- A 35 kg sewer crawler is lowered nose first on a winch. This part touches the floor before the camera does, serves as bumper, and is the front handle.
- Datum: the hull's front face, on the guard's axis.
- A block on that face has two through sockets of 16.2 mm, 50 mm apart and 28 deep. 6 mm cross pins pass 12 mm from the face.
- The camera reaches 229 mm ahead of the face, and 240 when tilted. Lead it by at least 15 mm.
- A beacon 18 mm thick, on a 19 mm hexagon, stands between the sockets, 98 mm out from the face. Its radio signal must get out.
- Loads: 1.8 kN endways at touchdown; 200 N sideways at the tip when carried.
- Sewage, concrete, knocks.
- 150 needed yearly.

Two sockets and a beacon between them suggest a hairpin: one stainless tube, 16 mm with a 2 mm wall, bent once and powder-coated. It needs no weld, and it leaves the beacon open on both sides, with 34 mm between the legs.

The straight legs are 225 mm long and the bend has a 25 mm centreline radius, so the tube ends 258 mm from the hull. That leads the tilted camera by 18 mm.

The feet go right through the block and stand on the hull. Touchdown therefore bypasses the pins: 1,800 N over 176 mm² of tube is 10 MPa in the legs, and the bend sees nominally 82 MPa (900 N at 25 mm). Carrying is about as hard: 200 N at 222 mm from the block gives about 81 MPa in the two legs.

The cost is a tight bend, about 1.6 tube diameters, which needs a mandrel. Two 6 mm cross holes take the pins. The feet are masked from the powder over the 28 mm that enter the block: a coat of 0.06 to 0.1 mm a side would use up most or all of the sockets' 0.2 mm play.

The model, in FreeCAD:

```python
"""Nose guard. Leads the camera by 29, or by 18 when that is tilted, flanks the beacon, and is the front handle"""

import FreeCAD as App
import Part
from FreeCAD import Vector

X, Y, Z = Vector(1, 0, 0), Vector(0, 1, 0), Vector(0, 0, 1)
BOTH = (-1, 1)

GUARD_D = 16
GUARD_WALL = 2
GUARD_R = 25
GUARD_LEG = 225
GUARD_LEGS = [(s * GUARD_R, 0) for s in BOTH]
GUARD_PIN_D = 6
GUARD_PIN_AT = 12


def hairpin(outside, inside, start):
    """A tube along the guard, from start on one leg round to the other."""
    foot = Vector(-GUARD_R, 0, start)
    disc, hole = [Part.Face(Part.Wire(Part.makeCircle(d / 2, foot, Z))) for d in (outside, inside)]
    ring = disc.cut(hole).Faces[0]
    rise = Z * (GUARD_LEG - start)
    leg = ring.extrude(rise)
    bend = ring.translated(rise).revolve(Vector(0, 0, GUARD_LEG), Y, 180)
    return leg.multiFuse([bend, leg.mirror(Vector(0, 0, 0), X)]).removeSplitter()


guard = hairpin(GUARD_D, GUARD_D - 2 * GUARD_WALL, 0)
pins = [Part.makeCylinder(GUARD_PIN_D / 2, 2 * GUARD_D, Vector(x, -GUARD_D, GUARD_PIN_AT), Y) for x, _ in GUARD_LEGS]
for pin in pins:
    guard = guard.cut(pin)

result = guard
Part.show(result)
```
